Needed: 400 small gears a year, each at the centre of a 7:1 planetary stage in a wheel drive.
- Three planets of module 0.8 and 30 teeth, profile shift −0.3, run round it at 16.8 mm centres inside a fixed ring of 72 teeth.
- Measured from the gear's inner end, the input shaft holds it from 0 to 7 mm. The shaft's nose is 18 mm across, and its hole can be made to suit.
- The planets lie between 8 and 18 mm.
- At 18.5 mm stands the flat end of the next stage's sun. It turns more slowly, and may drift this way until it touches near the centre.
- Torque: 3.1 Nm at most. Speed: up to 4,280 rpm.
- Runs in grease, for 20,000 km of travel.

A 7:1 stage with a 72-tooth ring needs 72 / (7 − 1) = 12 teeth. At 20° pressure angle so few teeth would be undercut, so they are shifted by +0.3, which just avoids it and matches the planets' −0.3. The tips measure 11.7 mm.

I hob the teeth from end to end. The first 7 mm then serve as a spline, pressed into a broached hole in the shaft. That saves a separate key or shank. The core under the teeth is 8.1 mm, and 3.1 Nm twists it with only 30 MPa.

The steel is 16MnCr5, case-hardened where it meshes. The gripped end stays softer for the press fit.

A pip of 4 mm diameter and 0.3 mm height stands on the far end. It takes the next sun's drift close to the centre, where rubbing is slowest.

The model, in CadQuery:

```python
"""First sun. Its inner end, the brief's 0 mm, lies at z = -36, and its pip points toward +z."""

from math import acos, atan, cos, degrees, pi, radians, sin, sqrt, tan
import cadquery as cq

PRESSURE_ANGLE = 20
MOUTH = 0.3  # chamfer at both ends of the teeth


def tip_d(gear):
    module, teeth, shift, _ = gear
    return module * (teeth + 2 + 2 * shift)


def polar(radius, angle):
    return radius * cos(radians(angle)), radius * sin(radians(angle))


TRACTION_SHAFT_L = 35  # 80-frame servo face
SUPPORT_IN = 52
SUPPORT_T = 20
MOTOR_FACE = -SUPPORT_IN - SUPPORT_T
SUN_1 = (0.8, 12, 0.3, 0.04)  # module, teeth, shift, backlash
STAGE_1, END_PLAY = (-28, -18), 0.2
WASHER_1_WIDTH = 0.5
INPUT_BORE_END = MOTOR_FACE + TRACTION_SHAFT_L + 0.5
SUN_1_Z = (INPUT_BORE_END + 0.5, STAGE_1[1])
SUN_PIP = (4, SUN_1_Z[1], STAGE_1[1] + WASHER_1_WIDTH - END_PLAY)  # on the first sun's end: it takes the carrier's end float


def flank(gear, low, high):
    """(radius, half angle) up one involute flank, three points to an arc; under the base circle it runs radially."""
    module, teeth, shift, backlash = gear
    alpha = radians(PRESSURE_ANGLE)
    base = module * teeth / 2 * cos(alpha)
    at_base = (pi / 2 + 2 * shift * tan(alpha) - backlash / module) / teeth + tan(alpha) - alpha
    first, last = (tan(acos(min(base / r, 1))) for r in (low, high))
    steps = 4
    rolls = [first + (last - first) * (k / steps) ** 0.8 for k in range(steps + 1)]
    return [(base * sqrt(1 + roll**2), degrees(at_base - roll + atan(roll))) for roll in rolls]


def toothed(gear, low, high):
    """The outline of a disc with involute teeth from radius low to high; the first tooth points along +x."""
    teeth = gear[1]
    side = flank(gear, low, high)
    foot, tip = side[0][1], side[-1][1]
    pitch = 360 / teeth
    outline = cq.Workplane("XY").moveTo(*polar(low, -foot))
    for tooth in range(teeth):
        mid = tooth * pitch
        up = [polar(r, mid - half) for r, half in side]
        down = [polar(r, mid + half) for r, half in reversed(side)]
        outline = outline.lineTo(*up[0])
        for k in range(1, len(up), 2):
            outline = outline.threePointArc(up[k], up[k + 1])
        outline = outline.threePointArc(polar(high, mid), polar(high, mid + tip))
        for k in range(1, len(down), 2):
            outline = outline.threePointArc(down[k], down[k + 1])
        outline = outline.lineTo(*polar(low, mid + foot))
        outline = outline.threePointArc(polar(low, mid + pitch / 2), polar(low, mid + pitch - foot))
    return outline.close()


def hobbed(gear):
    module = gear[0]
    return toothed(gear, tip_d(gear) / 2 - 2.25 * module, tip_d(gear) / 2 + 0.05)


THROUGH = 200

blank = (
    cq.Workplane("XY", origin=(0, 0, SUN_1_Z[0]))
    .circle(tip_d(SUN_1) / 2)
    .extrude(SUN_1_Z[1] - SUN_1_Z[0])
    .edges("%CIRCLE")
    .chamfer(MOUTH)
    .faces(">Z")
    .workplane()
    .circle(SUN_PIP[0] / 2)
    .extrude(SUN_PIP[2] - SUN_PIP[1])
)

result = blank.intersect(hobbed(SUN_1).extrude(THROUGH / 2, both=True))
```
